A folding drone arm is locked open by an upright pin, pulled by hand, that must leave no play. From the top of the fixed jaw, which is 12 mm thick with an 8 mm hole, the arm's upper face lies 13 mm down; in it is a hard stainless steel seat 7 mm deep, tapering 6 degrees a side from 7.95 mm at its mouth, set 0.2 mm off the hole's axis so that the pin bears on one flank. Above the jaw stands a housing 20 mm high, bored 12.5 mm for the first 10 mm, then 9.5 mm for a spring of 7.4 mm bore, and 6.1 mm through its roof; a knob goes on top. Lifting 6 mm must free the arm, and the seat may wear by 2 mm of depth. The motor's 4.2 N m, at 22 mm from the arm's pivot, puts 190 N sideways on the pin, in mud and spray. Make 1,200 a year.

Play is what this pin has to remove, so its end is a 6 degree taper, 7 mm long, that matches the seat. The slope is tan 6° = 0.105, below the usual friction of steel on steel, so a side load doesn't push the pin out.

It enters the seat by 5 mm, and a 6 mm lift clears it by 1 mm. The shank of 7.97 mm slides in the jaw. A collar of 12 by 2 mm carries the spring and stops the lift against the step in the housing. Seated, the collar hangs 2 mm above the jaw, so the pin can follow the wear.

The 6 mm stem passes the spring and roof and ends in an M5 thread for the knob, with a relief behind it. All of it is round, so it is turned. Stainless 303 cuts well and is passivated against the spray.

The model, in CadQuery:

```python
"""Lock pin, upright. z = 0 is the collar's underside, 2 mm above the top of the jaw when the pin is seated."""

import math
import cadquery as cq


def tan(a):
    return math.tan(math.radians(a))


GAP = 66
KNUCKLE_H = 40
LOCK_D = 8
LOCK_DEEP = 5
LOCK_TAPER = 6
LOCK_CONE = 7
LOCK_RESERVE = 2
LOCK_COLLAR, LOCK_STEM, LOCK_THREAD = (12, 2), 6, 8
HOUSING_H = 20


def revolved(outside):
    """A turned piece, from its outside outline (radius, z), with z rising."""
    section = [(0, outside[0][1]), *outside, (0, outside[-1][1])]
    return cq.Workplane("XZ").polyline(section).close().revolve(360, (0, 0), (0, 1))


KNOB_Z, PIN_R, PIN_NOSE = HOUSING_H + 0.5, LOCK_D / 2 - 0.015, 0.8
LOCK_TIP = LOCK_RESERVE + (GAP - KNUCKLE_H) / 2 + LOCK_DEEP


def taper_r(above_tip):
    return PIN_R - (LOCK_CONE - above_tip) * tan(LOCK_TAPER)


PIN_OUTSIDE = [(taper_r(0) - PIN_NOSE, -LOCK_TIP), (taper_r(PIN_NOSE), PIN_NOSE - LOCK_TIP), (PIN_R, LOCK_CONE - LOCK_TIP), (PIN_R, 0),
               (LOCK_COLLAR[0] / 2, 0), (LOCK_COLLAR[0] / 2, LOCK_COLLAR[1]), (LOCK_STEM / 2, LOCK_COLLAR[1]),
               (LOCK_STEM / 2, KNOB_Z), (1.9, KNOB_Z), (1.9, KNOB_Z + 1.5), (2.5, KNOB_Z + 1.5), (2.5, KNOB_Z + LOCK_THREAD - 0.6), (1.9, KNOB_Z + LOCK_THREAD)]

result = revolved(PIN_OUTSIDE)
```
